The cable room in a robot's cast turret is open at the top for assembly, and needs a lid against dust and splashing water (IP54), sealed with liquid sealant. With the turning axis as datum, the opening is a circle of 120 mm radius, cut off at x = −11 mm, and less the corner where x is above −92 and y above 14 mm, which a motor fills. Six M5 threads stand round it at (−3, −122), (−3, 20), (−70, 21), (−88, 88), (−127, 0) and (−73, −104), in a flat milled seat, and run through it into the cable room. The lid carries no load but may be leaned on in service. It is painted with the robot; 300 a year.

The lid is sand cast in A356 and milled on its underside, which gives the sealant a flat joint. Casting also lets the plate carry a dome: a hollow one, 106 mm across where it leaves the plate, rises to 18 mm above the seat, with walls of about 5 mm.

The outline follows the opening at a distance of 14 to 16 mm, out to a radius of 134 mm, so there is a sealing land all round and the screws stand in it. The dome's hollow reaches 3 to 5 mm past the opening's edge, which leaves the land 10.6 mm wide at its narrowest. The inner corner beside the motor is rounded, as are the outer ones.

The plate is 6.5 mm thick once its underside is milled. Each screw gets a 10 mm spot face down to 5 mm, because an as-cast top is no true seat for a screw head. The sides have 1.5° of draft and the upper edge is rounded by 2 mm. Holes are 5.5 mm for M5. Since the threads are open to the cable room, the screws go in with sealant on their threads, or water could creep in past their heads.

The model, in CadQuery:

```python
"""Turret lid."""

import math
import cadquery as cq

DRAFT = 1.5


def polar(r, angle, about=(0, 0)):
    return about[0] + r * math.cos(math.radians(angle)), about[1] + r * math.sin(math.radians(angle))


def arcs(outline):
    """Start, middle and end of the arc on each circle; straight tangents join them."""
    heads = [
        math.atan2(b[1] - a[1], b[0] - a[0]) + math.asin((a[2] - b[2]) / math.dist(a[:2], b[:2]))
        for a, b in zip(outline, outline[1:] + outline[:1])
    ]
    found = []
    for (u, v, r), into, away in zip(outline, heads[-1:] + heads[:-1], heads):
        sweep = (away - into) % math.tau if r > 0 else -((into - away) % math.tau)
        found.append([(u + r * math.sin(h), v - r * math.cos(h)) for h in (into, into + sweep / 2, away)])
    return found


CLEAR = {5: 5.5}

LID = [(-7, -122.5, 12), (-7, 16, 12), (-66, 40, -12), (-90, 83.5, 12), (0, 0, 134)]
LID_DOME, LID_T = (-58, -42), 5
LID_SCREWS = [(-3, -122), (-3, 20), (-70, 21), (-88, 88), polar(127, 180), polar(127, 235)]


def turned(profile):
    """A profile of corners (radius, w) or (radius, w, rounding), revolved about the dome's axis."""
    points = [p[:2] for p in profile]
    face = cq.Sketch().polygon(points + points[:1])
    for r, w, rounding in (p for p in profile if len(p) > 2):
        face = face.reset().vertices(cq.selectors.NearestToPointSelector((r, w, 0))).fillet(rounding)
    return (
        cq.Workplane("XZ", origin=(*LID_DOME, 0))
        .placeSketch(face.reset())
        .revolve(360, (0, 0, 0), (0, 1, 0))
    )


# Skin and room
(start, middle, end), *others = arcs(LID)
outline = cq.Workplane("XY", origin=(0, 0, -2)).moveTo(*start).threePointArc(middle, end)
for start, middle, end in others:
    outline = outline.lineTo(*start).threePointArc(middle, end)
plate = outline.close().extrude(LID_T + 3.5, taper=DRAFT).faces(">Z").edges().fillet(2)

skin = plate.union(turned([(0, 4), (56, 4), (40, 17, 25), (0, 18)]))
room = turned([(0, -2), (52, -2), (51.5, 1.5, 3), (38, 12, 22), (0, 13)])

# joint face
joint = cq.Workplane("XY", origin=(-64.5, -19.5, -2)).rect(147, 237).extrude(2)
lid = skin.cut(room).cut(joint)

# screws and screw heads
result = (
    lid.copyWorkplane(cq.Workplane("XY", origin=(0, 0, LID_T + 2)))
    .pushPoints(LID_SCREWS)
    .cboreHole(CLEAR[5], 10, 2)
)
```
